The left rear suspension rocker of a 375 kg indoor robot carries a caster at one end and a hub motor at the other. 500 a year. Lengths in mm from the pivot axis, at the mid-plane of the motor end.

- Pivot: a 12 mm pin in a fork 102.8 wide inside, centred 31.5 outboard; flanged bushes, 16 outside, flange 2 thick. It swings -2.2° to +4°.
- Caster: centre 75 behind the pivot and 31.5 outboard; its plate, 92 square with four M8 on a 70 square, bolts up against a face 13 above the pivot.
- Motor axle: 225 ahead, 42 below. The 16 mm stub has two flats 12 apart and is 49 long from its shoulder, the last 17 threaded. It must not turn, and must come out downward.
- Another rocker's 25 mm rubber buffer presses down 24 above the axle's centre.
- Worst jolt: 1,900 N at the caster, whose contact point trails by up to 25.

The two ends lie at different heights and 31.5 mm out of line. From billet most of the block would become chips, so the arm is sand cast in A356, heat treated to T6 and then milled. The walls have 1.5° of draft from a parting line at the beam's mid-width.

The hub is 98 mm wide. With two 2 mm bush flanges it leaves 0.8 mm in the fork. The caster's pad is equally wide and 12 mm thick. With the caster trailing away from the pivot, 1,900 N acts 50 mm beyond the pad's root: 95,000 N mm on 2,352 mm³, or 40 MPa. The beam to the motor is 24 mm wide and 30 to 33 mm deep.

At the axle the arm is 35 mm wide, so the thread starts 3 mm inside it and the nut can pull up. The flats sit in a notch open below. Its lips end 1.5 mm short of the lower flat, so a plate on two M8 screws, 36 mm apart, squeezes the axle itself. The milled flat above takes the buffer.

The part in CadQuery (millimetres):

```python
"""Swing arm."""

import cadquery as cq

WHEEL_D = 140
AXLE_D = 16
AXLE_FLATS = 12
ARM_L, PIVOT_Z, ARM_W, ARM_X1, ARM_TOP, ARM_UNDER, ARM_TAIL = 225, 112, 35, 202, 24, 4.5, 30
ARM_BODY, ARM_BOSS_D, ARM_SEAT, ARM_PAD_T, ARM_PAD_ROOT, ARM_KNEE, ARM_BLEND = 24, 34, (34, 22), 12, 50, 14, 12
CAST_DRAFT, CAST_STOCK, CAST_R = 1.5, 1.5, 3
CLAMP_PITCH = 36
BUSH_D = 16
LEAD_IN = 0.8
BUFFER = (25, 8, 6)
CASTER_AT = (216, 300)
CASTER_H = 125
CASTER_PLATE = 92
CASTER_HOLES = 70
AXLE_Z = WHEEL_D / 2
ARM_X = ARM_X1 - ARM_W / 2
ARM_CASTER, ARM_PAD_Z, ARM_AXLE_Z = (CASTER_AT[0] - ARM_X, ARM_L - CASTER_AT[1]), CASTER_H - PIVOT_Z, AXLE_Z - PIVOT_Z
ARM_PAD_END, ARM_PAD_TOP = ARM_CASTER[1] + CASTER_PLATE / 2 + 1.5, ARM_PAD_Z + ARM_PAD_T
ARM_HUB, PAD_STOCK = ARM_W + 2 * ARM_CASTER[0], 2 * CAST_STOCK + 0.5
LEVER_Z = ARM_AXLE_Z + ARM_TOP + BUFFER[1]


def block(center, size):
    return cq.Workplane("XY", origin=center).box(*size)


def rocker_casting(width, *tail):
    """A rocker as cast, parted at x = 0, with its stock: a hub on the pivot as wide as the caster's pad, and a beam out to the corners in tail."""
    low, high, nose = ARM_PAD_Z - PAD_STOCK, ARM_PAD_TOP + PAD_STOCK, ARM_CASTER[1] - CASTER_PLATE / 2 - 2
    root = (0, LEVER_Z - CAST_STOCK)
    beam = (
        cq.Sketch()
        .polygon([root, *tail, (-ARM_KNEE, ARM_PAD_TOP), root])
        .vertices(cq.selectors.BoxSelector((ARM_BOSS_D, -100, -1), (ARM_L, 100, 1)))
        .fillet(ARM_BLEND)
        .reset()
        .vertices(">X")
        .fillet(CAST_R)
        .reset()
    )
    # the hub's sloping underside runs on through the pad to its top
    heel = (ARM_PAD_END + (ARM_PAD_END + ARM_KNEE) * (high - low) / low, high)
    hub = (
        cq.Sketch()
        .polygon([heel, (-ARM_KNEE, 0), (ARM_KNEE, 0), (-ARM_KNEE, high), heel])
        .circle(ARM_BOSS_D / 2)
        .clean()
        .vertices(cq.selectors.BoxSelector((-ARM_BOSS_D / 2, 1, -1), (0, ARM_BOSS_D / 2, 1)))
        .fillet(CAST_R)
        .reset()
    )
    # the pad ends inside the hub
    pad_root = -ARM_BOSS_D / 2
    pad = (
        cq.Sketch()
        .polygon([(nose, low), (pad_root, low), (pad_root, high), (nose, high), (nose, low)])
        .vertices("<X")
        .fillet(CAST_R)
        .reset()
    )
    seat = cq.Sketch().rect(*ARM_SEAT).vertices().fillet(4).reset()
    seat_at = (0, ARM_L, ARM_AXLE_Z + ARM_SEAT[1] / 2 - CAST_STOCK)

    casting = cq.Workplane("XY")
    for way in (1, -1):
        head_depth = ARM_HUB / 2 + way * ARM_CASTER[0] + CAST_STOCK
        head = (
            cq.Workplane("YZ")
            .placeSketch(hub)
            .extrude(way * head_depth, taper=CAST_DRAFT)
            .union(cq.Workplane("YZ").placeSketch(pad).extrude(way * head_depth, taper=CAST_DRAFT))
        )
        casting = (
            casting
            .union(cq.Workplane("YZ").placeSketch(beam).extrude(way * width / 2, taper=CAST_DRAFT))
            .union(head)
            .union(
                cq.Workplane("YZ", origin=seat_at)
                .placeSketch(seat)
                .extrude(way * (ARM_W / 2 + CAST_STOCK), taper=CAST_DRAFT)
            )
        )

    def flanks():
        return casting.faces("|X").filter(lambda f: abs(f.Center().x) < width / 2 + 1)

    casting = flanks().edges().filter(lambda e: nose < e.Center().y < ARM_BOSS_D).fillet(CAST_R)
    feet = [edge for flank in flanks().vals() for foot in flank.innerWires() for edge in foot.Edges()]
    return casting.newObject(feet).fillet(2)


def arm_casting():
    start, end, under, top = ARM_L - ARM_TAIL - 6, ARM_L + ARM_TAIL, ARM_AXLE_Z - ARM_UNDER, ARM_AXLE_Z + ARM_TOP + CAST_STOCK
    return rocker_casting(ARM_BODY, (start, under), (end, under), (end, top), (start, top))


def rocker(casting):
    """What is machined on every rocker: both flanks of hub and pad, the eye, and both faces of the caster's pad with its threads."""
    part = casting
    for way in (1, -1):
        part = part.cut(block((ARM_CASTER[0] + way * (ARM_HUB / 2 + 10), 0, 0), (20, 3 * CASTER_PLATE, CASTER_PLATE)))
    pad_cut = (2 * CASTER_PLATE, 2 * CASTER_PLATE, 20)
    return (
        part
        .cut(block((ARM_CASTER[0], ARM_PAD_END - CASTER_PLATE, ARM_PAD_Z - 10), pad_cut))
        .cut(block((ARM_CASTER[0], -ARM_PAD_ROOT - CASTER_PLATE, ARM_PAD_TOP + 10), pad_cut))
        .cut(cq.Workplane("YZ").circle(BUSH_D / 2).extrude(ARM_HUB, both=True))
        .edges("%CIRCLE")
        .filter(lambda e: abs(e.radius() - BUSH_D / 2) < 0.01 and e.IsClosed())
        .chamfer(0.5)
        .cut(
            cq.Workplane("XY", origin=(*ARM_CASTER, ARM_PAD_Z))
            .rarray(CASTER_HOLES, CASTER_HOLES, 2, 2)
            .circle(4)
            .extrude(2 * ARM_PAD_T, both=True)
        )
    )


def make_right_swing_arm():
    """The pivot lies on x. The motor's flats sit in the notch under its tail, the lever's buffer bears on the flat over it, and the rear caster is screwed under its nose."""
    half, lip = AXLE_D / 2 + 0.05, ARM_AXLE_Z - ARM_UNDER
    arm = rocker(arm_casting())
    for way in (1, -1):
        arm = arm.cut(block((way * (ARM_W / 2 + CAST_STOCK), ARM_L, ARM_AXLE_Z), (2 * CAST_STOCK, 2 * ARM_TAIL, 2 * ARM_TOP)))
    arm = arm.cut(block((0, ARM_L + ARM_TAIL, ARM_AXLE_Z + ARM_TOP + 10), (ARM_W, 4 * ARM_TAIL, 20)))
    side = [(half + LEAD_IN, lip), (half, lip + LEAD_IN), (half, ARM_AXLE_Z + AXLE_FLATS / 2)]
    notch = (
        cq.Workplane("YZ")
        .polyline([(ARM_L + u, z) for u, z in side] + [(ARM_L - u, z) for u, z in side[::-1]])
        .close()
        .extrude(ARM_W, both=True)
    )
    clamp_holes = (
        cq.Workplane("XY", origin=(0, ARM_L, ARM_AXLE_Z))
        .pushPoints([(0, i * CLAMP_PITCH / 2) for i in (-1, 1)])
        .circle(4)
        .extrude(2 * ARM_TOP, both=True)
    )
    return arm.cut(notch).cut(clamp_holes)


piece = make_right_swing_arm()

result = piece.mirror("YZ")
```
